This part joins a robot's forearm to its bending wrist head and carries the two motors that drive the head. Datum: centre of the forearm's front face; x forward, y along the bend axis.

- Forearm: 108 mm spigot, 4 mm long; eight M10 threads on a 150 mm circle, at 30° and 60° in each quadrant; an 8 mm dowel on the same circle, at y 75.
- Bend axis at x 465. The head's drive face is at y −96, with a 66 mm pilot, eight M8 threads on an 88 mm circle and, on the same circle, a hole for a 6 mm pin at 22.5° from x toward z. Opposite is a 100 mm ball bearing, y 100 to 110. On that side the head has a 6 mm hole for a setting pin, 58 mm ahead of the axis and 35 mm below it.
- The head swings 145° each way and sweeps a 212 mm radius.
- Motors: 86 mm square, 133 mm long behind the flange's face, with an 80 mm pilot and four M6 threads on a 100 mm circle. Each drives a pulley on the bend axis by its own outside belt, at 372.5 mm centres, with 4 mm for tensioning: one bends the head, the other twists the tool flange. Seven M5 screws hold a cover over each belt.
- Load: 80 kg, 205 mm ahead of the bend axis.
- Hoses pass through the middle. Hosed down. 400 a year.

The load puts 785 × 0.67 = 526 N m on the rear face, and the body's own weight burdens the whole arm. A hollow A356 shell with walls of about 9 mm suits both, and at 400 a year it is sand-cast round two cores.

The front is a fork, 192 mm wide inside. Its root is 215 mm behind the bend axis, 3 mm clear of the head's sweep.

The motors face outward from seats at y ±100. Being 133 mm long, they overlap in the middle, so one sits 47 mm above centre and the other 47 mm below. That leaves 8 mm between their bodies. Slotted seats give the 4 mm for tensioning.

A 140 mm long window, open above and below, lets in the motors and the eight M10 screws. A 44 mm hole in the bay's front wall passes the hoses.

Both bores of the bend axis are fine-bored from one datum, since reducer and bearing must share a line.

The part in CadQuery (millimetres):

```python
"""Wrist body. x counts from a point 600 mm behind the centre of the forearm's front face; y and z are the brief's."""

import math
import cadquery as cq

WAYS = {"+X": (1, 0, 0), "-X": (-1, 0, 0), "+Y": (0, 1, 0), "-Y": (0, -1, 0)}
PITCH = {5: 0.8}  # ISO 261 coarse
CLEAR = {8: 9, 10: 11}  # ISO 273 medium
DOWELS = {8: 20}  # ISO 2338: length
SLOT_RUN = 2  # a dowel's slot is so much longer than wide
STOCK = 3  # left on cast faces that are machined
DRAFT = 1.5
SLOPE = math.tan(math.radians(DRAFT))
LEAD = 0.8  # lead-in of seats in castings
PLAY = 0.04  # comes off a spigot that slips into its H7 bore


def face(at, way):
    return cq.Workplane(cq.Plane(at, (0, 1, 0) if way[1] == "X" else (1, 0, 0), WAYS[way]))


def polar(r, angle):
    return r * math.cos(math.radians(angle)), r * math.sin(math.radians(angle))


def ring(circle, count, start=0):
    """Points on a bolt circle: so many at even steps, or at a list of angles."""
    angles = [start + 360 * k / count for k in range(count)] if isinstance(count, int) else count
    return [polar(circle / 2, a) for a in angles]


J5_X = 1065  # wrist centre, on the bend axis: 465 ahead of the forearm's front face
MOTOR_CORNER, MOTOR_CIRCLE = 116, 100
J5_OUTPUT, J5_PILOT = 110, 66
J5_OUT_CIRCLE, J5_OUT_AT = 88, 8
J5_OUT_DOWEL = (88, 22.5, 6)
BEARINGS = {"6816": (80, 100, 10)}  # ISO 15
FLOAT = 0.5  # behind the outer ring of a bearing that does not locate its shaft
BELT_PITCH = 5
BELT_TEETH = 185
PULLEY_TEETH = 36
BELT_SPAN = (BELT_TEETH - PULLEY_TEETH) * BELT_PITCH / 2
TUBE_END = 600
TUBE_SPIGOT, TUBE_CIRCLE = 108, 150
TUBE_SCREWS = [a for a in range(0, 360, 30) if a % 90]
TUBE_DOWEL = (150, 0, 8)
BODY_FLANGE_T, BODY_FLANGE_OPENING, BODY_FLANGE_FACE = 25, TUBE_SPIGOT - 2 * STOCK, 172
BODY_ROWS = [(TUBE_END - STOCK, -89, 89, -89, 89, 2), (645, -105, 105, -107, 107, 2.9), (700, -110, 110, -113, 113, 3.7), (780, -106, 106, -113, 113, 3.8),
             (840, -88, 88, -112, 112, 3.8), (910, -46, 46, -108, 108, 4)]  # x, z0, z1, y0, y1
BODY_WALL, FORK_ROOT, FORK_IN, FORK_OUT, BAY_Y = 9, 850, 96, 116, 100
WRIST_MOTOR_Z = 47
BELT_ANGLE = math.degrees(math.asin(WRIST_MOTOR_Z / BELT_SPAN))
WRIST_MOTOR_X = J5_X - BELT_SPAN * math.cos(math.radians(BELT_ANGLE))
CHEEK_R = (61, 80)  # round the motor, round the bend axis
HEEL_R, HEEL_TOP, HEEL_FOOT, HEEL_BACK = 60, 115, 88, 32  # a sloping shoulder that carries each cheek round its motor's seat into the rear flange. top, foot: y
BAY_X, BAY_ROOM = (644, 784), (628, 838)
BAY_CORNER, BAY_SILL, BAY_HOSE_HOLE = 20, 64, 44
TENSION = 4  # the wrist motors slide in slots to tighten the belts
COVER_SCREWS = [(x, s * y) for x, y in ((62, 47), (190, 52), (312, 58)) for s in (-1, 1)] + [(BELT_SPAN + 61, 0)]
BELT_X, BELT_Z = polar(1, BELT_ANGLE)
CHEEKS = [cq.Plane((WRIST_MOTOR_X, s * FORK_OUT, s * WRIST_MOTOR_Z), (BELT_X, 0, -s * BELT_Z), (0, s, 0)) for s in (1, -1)]
MOTOR_SCREW_SINK = 8
J5_MASTERING = (58, -35)  # x, z from the wrist centre: a pin goes through the cheek into the housing


def section(x, z0, z1, y0, y1, fullness):
    """One outline of a sculpted link: z0 to z1 wide on the mould's parting, y0 to y1 across it, leaning in by the draft."""
    middle, half, edges = (z0 + z1) / 2, (z1 - z0) / 2, []
    for high in (y1, y0):
        lean = SLOPE * abs(high)
        turns = [k * math.pi / 400 for k in range(401)]
        rise = [math.sin(t) ** (2 / fullness) if 0 < k < 400 else 0 for k, t in enumerate(turns)]
        fine = [cq.Vector(x, high * r, middle + (half - lean * r) * math.copysign(abs(math.cos(t)) ** (2 / fullness), math.cos(t)))
                for t, r in zip(turns, rise)]
        run = [0]
        for a, b in zip(fine, fine[1:]):
            run.append(run[-1] + (b - a).Length)
        points = [fine[0]]
        for k in range(1, 12):
            s = run[-1] * k / 12
            i = max(j for j in range(400) if run[j] <= s)
            points.append(fine[i] + (fine[i + 1] - fine[i]) * ((s - run[i]) / (run[i + 1] - run[i])))
        points.append(fine[-1])
        ways = [cq.Vector(0, way * high, -lean).normalized() * (run[-1] / 12) for way in (1, -1)]
        edges.append(cq.Edge.makeSpline(points, tangents=ways, parameters=list(range(13)), scale=False))
    return cq.Wire.assembleEdges(edges)


def sculpted(rows, wall=0, span=None, count=14):
    """A smooth solid through rows, taken at even steps on curves that never overshoot them. With wall and span: the room inside it."""
    rates = [[(v - u) / (b[0] - a[0]) for u, v in zip(a, b)] for a, b in zip(rows, rows[1:])]
    slopes = [rates[0], *([2 * p * q / (p + q) if p * q > 0 else 0 for p, q in zip(a, b)] for a, b in zip(rates, rates[1:])), rates[-1]]
    first, last = span or (rows[0][0], rows[-1][0])
    outlines = []
    for i in range(count):
        s = first + (last - first) * i / (count - 1)
        k = max(j for j in range(len(rows) - 1) if rows[j][0] <= s)
        h = rows[k + 1][0] - rows[k][0]
        t = (s - rows[k][0]) / h
        r = [(1 + 2 * t) * (1 - t) ** 2 * a + t * (1 - t) ** 2 * h * p + t * t * (3 - 2 * t) * b + t * t * (t - 1) * h * q
             for a, b, p, q in zip(rows[k], rows[k + 1], slopes[k], slopes[k + 1])]
        outlines.append(section(s, r[1] + wall, r[2] - wall, r[3] + wall, r[4] - wall, r[5]))
    return cq.Workplane(obj=cq.Solid.makeLoft(outlines))


def belt_outline(plane, height, r0, r1):
    """Two circles a belt's span apart, and their tangents."""
    angle = 90 + math.degrees(math.asin((r1 - r0) / BELT_SPAN))
    (ax, ay), (bx, by) = polar(r0, angle), polar(r1, angle)
    bx += BELT_SPAN
    return (
        cq.Workplane(plane).workplane(offset=height)
        .moveTo(ax, ay)
        .threePointArc((-r0, 0), (ax, -ay))
        .lineTo(bx, -by)
        .threePointArc((BELT_SPAN + r1, 0), (bx, by))
        .close()
        .val()
    )


def bore(at, way, d, depth):
    """What a round seat with a lead-in takes away."""
    seat = face(at, way)
    lead = cq.Solid.makeCone(d / 2 + LEAD, d / 2, LEAD, seat.plane.origin, seat.plane.zDir * -1)
    return seat.circle(d / 2).extrude(-depth).union(cq.Workplane(obj=lead))


def wrist_body_skin():
    skin = sculpted(BODY_ROWS)
    for cheek in CHEEKS:
        grown = [r + (FORK_OUT + STOCK) * SLOPE for r in CHEEK_R]
        arm = cq.Solid.makeLoft([belt_outline(cheek, STOCK, *CHEEK_R), belt_outline(cheek, -FORK_OUT, *grown)], True)
        heel = cq.Solid.makeLoft([
            cq.Workplane(cheek).workplane(offset=y - FORK_OUT)
            .moveTo(*polar(back, 180 - BELT_ANGLE))
            .circle(HEEL_R + (HEEL_TOP - y) * SLOPE)
            .val()
            for y, back in ((HEEL_TOP, 0), (HEEL_FOOT, HEEL_BACK), (0, HEEL_BACK))
        ], True)
        skin = skin.union(cq.Workplane(obj=arm)).union(cq.Workplane(obj=heel))
    return skin


def wrist_body_rooms():
    inside = BAY_Y - STOCK
    length, middle = BAY_X[1] - BAY_X[0], sum(BAY_X) / 2
    bay = (
        sculpted(BODY_ROWS, BODY_WALL, BAY_ROOM, 10)
        .intersect(cq.Workplane().box(300, 2 * (inside - 2), 300).translate((750, 0, 0)))
        .union(cq.Workplane().box(length, 2 * inside, 250).edges("|Z").fillet(BAY_CORNER).translate((middle, 0, 0)))
    )
    for side in (-1, 1):  # blunts the window's edge opposite each motor
        blunt = cq.Workplane().box(length - 8, 65, 2 * (125 - BAY_SILL)).edges("|Y").fillet(12)
        bay = bay.union(blunt.translate((middle, -side * 92.5, side * 125)))
    bay = (
        bay
        .union(face((TUBE_END - 10, 0, 0), "+X").circle(BODY_FLANGE_OPENING / 2).extrude(BAY_X[0] - TUBE_END + 10))
        .union(face((BAY_X[1], 0, 0), "+X").circle(BAY_HOSE_HOLE / 2).extrude(FORK_ROOT + 5 - BAY_X[1]))
    )
    gap = (
        cq.Workplane().box(360, 2 * FORK_IN + 1, 250).edges("|Z").fillet(30)
        .translate((FORK_ROOT + 180, -0.5, 0))
        .cut(face((J5_X, STOCK - FORK_IN, 0), "-Y").circle(J5_OUTPUT / 2 + 1).extrude(FORK_OUT - FORK_IN + STOCK))
    )
    return [bay, gap]


body = wrist_body_skin()
for room in wrist_body_rooms():
    body = body.cut(room)

# rear flange
slot = TUBE_DOWEL[2] + 2 * PLAY
body = (
    body
    .copyWorkplane(face((TUBE_END, 0, 0), "-X")).circle(95).cutBlind(8)
    .cut(bore((TUBE_END, 0, 0), "-X", TUBE_SPIGOT, 5))
    .copyWorkplane(face((TUBE_END + BODY_FLANGE_T, 0, 0), "+X")).circle(BODY_FLANGE_FACE / 2).cutBlind(8)
    .copyWorkplane(face((TUBE_END, TUBE_DOWEL[0] / 2, 0), "-X")).slot2D(slot + SLOT_RUN, slot).cutBlind(-(DOWELS[TUBE_DOWEL[2]] / 2 + 1))
)

# motor seats and belt covers
for cheek, way, s in zip(CHEEKS, ("+Y", "-Y"), (1, -1)):
    motor = face((WRIST_MOTOR_X, s * FORK_OUT, s * WRIST_MOTOR_Z), way)
    screws = ring(MOTOR_CIRCLE, 4, 45)
    body = (
        body
        .copyWorkplane(face((890, s * FORK_OUT, 0), way)).rect(530, 240).cutBlind(8)
        .copyWorkplane(motor).slot2D(80.4 + TENSION, 80.4).cutBlind(-(FORK_OUT - BAY_Y + 4))
        .copyWorkplane(motor).pushPoints(screws).slot2D(11.6 + TENSION, 11.6).cutBlind(-MOTOR_SCREW_SINK)
        .copyWorkplane(motor).pushPoints(screws).slot2D(7 + TENSION, 7).cutBlind(-(MOTOR_SCREW_SINK + 13))
        .copyWorkplane(cq.Workplane(cheek)).pushPoints(COVER_SCREWS).hole(5, 12)
        .copyWorkplane(cq.Workplane(cheek)).pushPoints(COVER_SCREWS).hole(round(5 - PITCH[5] + 0.01, 1), 12 + 3 * PITCH[5])
        .copyWorkplane(face((WRIST_MOTOR_X, s * BAY_Y, s * WRIST_MOTOR_Z), way)).circle((MOTOR_CORNER + TENSION + 6) / 2).cutBlind(-13)
    )

# seats on the bend axis
body = (
    body
    .copyWorkplane(face((J5_X, -FORK_IN, 0), "+Y")).circle(J5_OUTPUT / 2 + 3).cutBlind(6)
    .cut(bore((J5_X, FORK_OUT, 0), "+Y", BEARINGS["6816"][1], FORK_OUT - BAY_Y + FLOAT))
    .copyWorkplane(face((J5_X, BAY_Y, 0), "+Y")).circle(96 / 2).cutBlind(-5)
    .cut(bore((J5_X, -FORK_OUT, 0), "-Y", J5_PILOT, 24))
)

# holes
carrier = face((J5_X, -FORK_OUT, 0), "-Y")
through = FORK_OUT - FORK_IN
body = (
    body
    .copyWorkplane(carrier).pushPoints(ring(J5_OUT_CIRCLE, J5_OUT_AT)).cboreHole(CLEAR[8], 17, 11, through)
    .copyWorkplane(carrier).pushPoints(ring(J5_OUT_DOWEL[0], [J5_OUT_DOWEL[1]])).hole(J5_OUT_DOWEL[2], through)
    .copyWorkplane(face((TUBE_END, 0, 0), "-X")).pushPoints(ring(TUBE_CIRCLE, TUBE_SCREWS)).hole(CLEAR[10], BODY_FLANGE_T)
    .copyWorkplane(face((FORK_ROOT + 2, 0, 0), "+X")).pushPoints(ring(TUBE_CIRCLE, TUBE_SCREWS)).hole(14, 40)
    .copyWorkplane(face((J5_X + J5_MASTERING[0], FORK_OUT, J5_MASTERING[1]), "+Y")).pushPoints([(0, 0)]).hole(6, through)
    .copyWorkplane(carrier).pushPoints(ring(78, 4, 67.5)).hole(5, through)  # the cheek is screwed down through these
)

result = body
```
